This shaft carries the bell of a drone's outrunner motor at up to 4,000 rpm. From the lower bearing's lower face, upwards: two 12 × 28 × 8 mm ball bearings sit at 0 to 8 and 27 to 35 mm. The bell's 12 mm bore runs from 37 to 46, and above it an 18 mm recess is free up to 48.5. The propeller bolts to the bell, so the shaft carries no torque, but 200 N of lift pulls the bell upwards. At assembly the bell comes down from above, and its magnets reach the stator 19 mm before it is home; it must be guided by then. The yearly need is 120.

Lift tries to draw the bell off the top, so the shaft gets a head there: 16 mm across and 2 mm thick, inside the recess. At the lower end an M5 screw and a wide washer pull against the lower bearing.

The bell's seat is 12.03 mm for a press fit. The rest is 11.99 mm and slides through both bearings. Its tip enters the upper bearing 35 mm before the bell is home, so the magnets are guided for 16 mm before they reach the stator.

I turn it from 303 stainless, with the journals and the bell's seat in one chucking, because any error between them would shake the rotor. An 8 mm bore from the top saves weight and stops short of the thread.

The part in CadQuery (millimetres):

```python
"""Rotor shaft. Pressed into the bell, it slides through both bearings (12 g6), and so guides the bell before the magnets reach the stator.
z points up, and the lower bearing's lower face lies at z = 42"""

import cadquery as cq

PITCH = {2.5: 0.45, 3: 0.5, 4: 0.7, 5: 0.8, 6: 1}  # ISO 261 coarse threads
ROTOR_BEARING_Z, SHAFT_HOLLOW_D, SHAFT_HOLLOW_END = (42, 69), 8, 59
BELL_FLOOR = 79
BELL_SEAT_D = 12
BELL_RECESS_Z = 88


def tapped(body, face, size, depth):
    """A blind thread in the middle of a face, with its core hole two pitches deeper."""
    return (
        body.faces(face).workplane(origin=(0, 0, 0)).hole(size, depth)
        .faces(face).workplane(origin=(0, 0, 0)).hole(size - PITCH[size], depth + 2 * PITCH[size])
    )


end, top, journal, seat = ROTOR_BEARING_Z[0], BELL_RECESS_Z + 2, 5.995, BELL_SEAT_D / 2 + 0.015
shaft = (
    cq.Workplane("XZ")
    .polyline([(0, end), (journal - 0.5, end), (journal, end + 0.5), (journal, BELL_FLOOR - 0.5), (seat, BELL_FLOOR), (seat, BELL_RECESS_Z),
               (8, BELL_RECESS_Z), (8, top), (0, top)])
    .close()
    .revolve(360, (0, 0), (0, 1))
)
shaft = tapped(shaft, "<Z", 5, 11)
result = shaft.faces(">Z").workplane(origin=(0, 0, 0)).hole(SHAFT_HOLLOW_D, top - SHAFT_HOLLOW_END)
```
